- Holds a webcam that looks ahead from between a robot's two decks, which are 50 apart. The camera must come out without tools.
- Datum: the robot's centre on the lower deck; x forward. Both decks end at x = 102.
- Deck: M3 threads at (78, 7) and (78, −7), for cap screws with heads 5.5 wide and 3 high.
- Behind the camera: the servo controller's board, whose front edge is at x = 71. Its plugs stand 18 above the deck, and their leads rise from there.
- Webcam: 64 wide, 30 high, 24 deep, with round ends and 2 mm rounded front and rear edges, 34 g. A lens ring, 19 in diameter, stands 2 proud in front. A stem, 13 in diameter and 4 high, stands on top in the middle. The lead leaves the back 24 to one side.
- Foam pads 30 x 8 x 3 are available.
- 400 a year; indoor use with light knocks.

A snap fit needs no tools, so the camera is pushed in from the front against a 4 mm plate, and pulled out the same way while the mount stays on the deck. A clip open at the back would trap it: the camera has to slide 26 mm, but its underside is 5.6 mm above the deck and the screw heads behind it reach 4.4 + 3 = 7.4 mm, so they would stop it after 5 mm, and the controller's board after 14.5 mm. In front nothing stands in its way. Its lead follows it out, and needs 26 mm to spare between the decks.

Above the camera, two arms 5 mm thick end in 0.8 mm barbs that catch its rounded front edge. Snapping in strains them by 1.5 × 5 × 0.8 / 23.9² = 1.1% at most, which PLA bears. The 13.4 mm gap between them centres the stem, with 0.2 mm of play on each side. A foam pad in the floor keeps the camera up against the barbs.

The barbs' catch faces slope at 30° to the pull, because the pull also bends the plate forward, which dips the arms. Faces at 45° would take over 700 N at a friction of 0.3, and lock from 0.33. At 30° and 0.3, the forward force on the barbs is (0.577 + 0.3) / (1 − 0.3 × 0.577) = 1.06 times their lift. With 3000 N/mm² for PLA, and second moments of 219 mm⁴ for the plate and 288 mm⁴ for both arms, the barbs rise 0.8 mm under 0.8 × 3000 / (25.9² × 30.2 / 219 + 23.9³ / (3 × 288) − 1.06 × 25.9 × 30.2² / (2 × 219)) = 47 N. With the friction under the camera, that takes a pull of 47 × (1.06 + 0.3) = 64 N at most. Both hands share it, on the camera's ends, which stand out 11.5 mm on both sides of the clip.

The clip is 41 mm wide, so the lead at 24 mm passes beside it. Its front, level with the lens ring, stands 11.5 mm ahead of the decks, out of their shadow, and its 40.6 mm height fits between them.

It prints on its foot with supports under the arms, which then bend along the layers. The plate bends across them: beside the gap, where its section modulus is 74 mm³, it bears 47 × 25.9 / 74 = 16 N/mm² at most, about half of what the bond between PLA layers holds.

The part in build123d (millimetres):

```python
"""Base camera mount."""

import math
from build123d import *

PLAY = 0.2
M3_CLEAR = 3.4
LEAD_IN = 0.6
MOUNT_EAR = 12
EAR_H = 4.4
WEBCAM_H = 30
WEBCAM_L = 24
WEBCAM_EDGE = 2
CLIP_W, CLIP_PLATE, CLIP_Z, CLIP_NOTCH, CLIP_EDGE = 41, 4, (-20.6, 20), (13.4, 14), 0.8  # the notch centres the webcam's stem
CLIP_BARB, CLIP_NOSE, CLIP_FOAM_X = 0.8, 2, -14
CLIP_SLOPE = math.radians(30)  # of the barbs' catch faces to the pull; at 45 degrees they would all but lock
CLIP_BACK = -CLIP_PLATE - WEBCAM_L - CLIP_NOSE
BASE_CAMERA_X, BASE_CAMERA_SCREWS = 113.5, [(78, -7), (78, 7)]
FOAM = (30, 8, 3)
FOAM_FITTED = 2


def both(width):
    return -width / 2, width / 2


def mirrored(half):
    """A whole outline from its half on the positive side of the second coordinate."""
    return [*half, *[(u, -v) for u, v in reversed(half)]]


BASE_CAMERA = Pos(BASE_CAMERA_X, 0, -CLIP_Z[0])


def block(xs, ys, zs, mode=Mode.ADD):
    with Locations(tuple(sum(span) / 2 for span in (xs, ys, zs))):
        Box(*(abs(b - a) for a, b in (xs, ys, zs)), mode=mode)


def cut(xs, ys, zs):
    block(xs, ys, zs, Mode.SUBTRACT)


def rod(d, z0, z1, mode=Mode.ADD):
    with Locations((0, 0, (z0 + z1) / 2)):
        Cylinder(d / 2, abs(z1 - z0), mode=mode)


def bore(d, z0, z1):
    rod(d, z0, z1, Mode.SUBTRACT)


def outline(points, radius=0):
    with BuildSketch() as sketch:
        Polygon(*points, align=None)
        if radius:
            fillet(sketch.vertices(), radius)
    return sketch.sketch


def prism(sketch, along, span, mode=Mode.ADD, at=Location()):
    """Extrudes a sketch over a span of x (sketch in y, z), of y (sketch in x, z) or of z (sketch in x, y)."""
    low, high = sorted(span)
    plane = {"x": Plane.YZ.offset(low), "y": Plane.XZ.offset(-high), "z": Plane.XY.offset(low)}[along]
    plane = Plane(at * plane.location)
    extrude(sketch.moved(plane.location), high - low, dir=plane.z_dir, mode=mode)


def ears(spots):
    """Bosses on a piece's underside, each for an M3 screw that goes down into the plate."""
    with Locations(*spots):
        rod(MOUNT_EAR, 0, EAR_H)
        bore(M3_CLEAR, 0, EAR_H)


def camera_clip(at, notch_depth, edge=0):
    """A plate behind the webcam, a floor with a bed for a foam pad, and two arms whose barbs snap over the webcam's front edge: it goes in and out at the front."""
    top, front = WEBCAM_H / 2, -CLIP_NOSE
    rear = front - WEBCAM_L
    catch = front - WEBCAM_EDGE * (1 - math.tan(CLIP_SLOPE / 2))  # a sloping face that touches the rounded edge
    tip = catch + CLIP_BARB / math.tan(CLIP_SLOPE)
    mouth = [(rear, -top - PLAY), (rear, top), (catch, top), (tip, top - CLIP_BARB), (tip + PLAY, top - CLIP_BARB),
             (0, top + PLAY), (0, -top - PLAY - LEAD_IN), (front, -top - PLAY)]
    with BuildPart() as clip:
        block((CLIP_BACK, 0), both(CLIP_W), CLIP_Z)
        if edge:
            chamfer(clip.faces().sort_by(Axis.X)[-1].edges(), edge)
    add(at * clip.part)
    prism(outline(mouth), "y", both(CLIP_W), Mode.SUBTRACT, at)
    with Locations(at):
        cut((CLIP_BACK, notch_depth), both(CLIP_NOTCH[0]), (CLIP_NOTCH[1], CLIP_Z[1]))
        cut((CLIP_FOAM_X - FOAM[1] / 2 - PLAY, CLIP_FOAM_X + FOAM[1] / 2 + PLAY), both(FOAM[0] + 2 * PLAY), (-top - FOAM_FITTED, 0))


(x, y), back = BASE_CAMERA_SCREWS[1], BASE_CAMERA_X + CLIP_BACK
with BuildPart() as part:
    camera_clip(BASE_CAMERA, 0, CLIP_EDGE)
    prism(outline(mirrored([(x, y + MOUNT_EAR / 2), (back, CLIP_W / 2 - CLIP_PLATE)])), "z", (0, EAR_H))
    ears(BASE_CAMERA_SCREWS)

result = part.part
```
